Press tools are screwed onto this stud at the end of a hollow ram.
- Ram: 62.88 mm outside, with an M48 x 2 female thread 52 mm deep. Its end face, 48 to 59.9 mm in diameter, is the seat.
- Tool: M39 x 4 female thread, class 6H, at least 42 mm deep, with a flat shoulder round it that takes the push.
- Loads: 70 kN of push through the shoulders; a 50 kg tool hangs on the thread.
- A wiper ring of 63 mm bore has to slide over the stud when it is replaced.
- Fitters hold it with a 55 mm open spanner while changing tools.
- The stud must be replaceable if its tool thread is damaged.
- Quantity: 300 a year.

Push and pull take separate paths here: shoulders carry the 70 kN, threads only hold things together. So the stud is a collar with a thread on either side, turned from tempered 42CrMo4, which resists damage from repeated tool changes.

The collar is 62 mm across, just small enough for the wiper to pass. Two flats at 55 mm run over its full 20 mm height. They cut into the seat, which keeps about 930 mm² on the ram's end: 75 MPa at full force.

The tool thread is M39 x 4, class 6g, on a 40 mm long end with a 2.5 mm lead-in chamfer. A 6 mm relief, 33.3 mm in diameter, lies next to the collar, so the tool can screw right up to its shoulder. The M48 end fills the ram's thread and has a 4 mm relief for the same reason.

The part in CadQuery (millimetres):

```python
"""Tool stud."""

import math
import cadquery as cq

lead_in = 0.6
relief_w = 4
stud_thread, stud_thread_l = 48, 52
collar_d, collar_h, collar_flats = 62, 20, 55  # takes a 55 mm spanner to DIN 894
tool_pitch = 4
tool_thread_l = 40
tool_relief = 6
tool_crest_d, tool_root_flat, tool_thread_deep, tool_relief_d = 38.8, 0.7, 2.4, 33.3  # ISO 965 class 6g: 36.25 at the flanks


def broken(points):
    """An outline of (r, z); a third number chamfers that corner."""
    out = []
    for k, p in enumerate(points):
        if len(p) == 2:
            out.append(p)
            continue
        for q in (points[k - 1], points[(k + 1) % len(points)]):
            share = p[2] / math.dist(p[:2], q[:2])
            out.append((p[0] + (q[0] - p[0]) * share, p[1] + (q[1] - p[1]) * share))
    return out


stud_end = -collar_h - tool_thread_l
tool_root_r = tool_crest_d / 2 - tool_thread_deep
stud_profile = [(0, stud_end), (tool_crest_d / 2, stud_end, 2.5), (tool_crest_d / 2, -collar_h - tool_relief), (tool_relief_d / 2, -collar_h - tool_relief),
                (tool_relief_d / 2, -collar_h), (collar_d / 2, -collar_h, 1), (collar_d / 2, 0, lead_in), (stud_thread / 2 - 1.5, 0), (stud_thread / 2 - 1.5, relief_w),
                (stud_thread / 2, relief_w), (stud_thread / 2, stud_thread_l, 1.2), (0, stud_thread_l)]


def tool_thread_turn():
    """One turn of the tool thread's groove."""
    flank = (tool_thread_deep + 0.2) * math.tan(math.radians(30))
    path = cq.Wire.makeHelix(tool_pitch, tool_pitch, tool_root_r)
    return (
        cq.Workplane("XZ")
        .polyline([(tool_root_r, -tool_root_flat / 2), (tool_crest_d / 2 + 0.2, -tool_root_flat / 2 - flank),
                   (tool_crest_d / 2 + 0.2, tool_root_flat / 2 + flank), (tool_root_r, tool_root_flat / 2)])
        .close()
        .sweep(path, isFrenet=True)
    )


groove = tool_thread_turn().rotate((0, 0, 0), (0, 0, 1), 30)
part = cq.Workplane("XZ").polyline(broken(stud_profile)).close().revolve(360, (0, 0, 0), (0, 1, 0))
for k in range(tool_thread_l // tool_pitch):
    part = part.cut(groove.translate((0, 0, stud_end - 3 + tool_pitch * k)))

flats = (
    cq.Workplane("XY", origin=(0, 0, -collar_h))
    .pushPoints([(0, collar_d / 2 + collar_flats / 2), (0, -collar_d / 2 - collar_flats / 2)])
    .rect(collar_d, collar_d)
    .extrude(collar_h)
)

result = part.cut(flats)
```
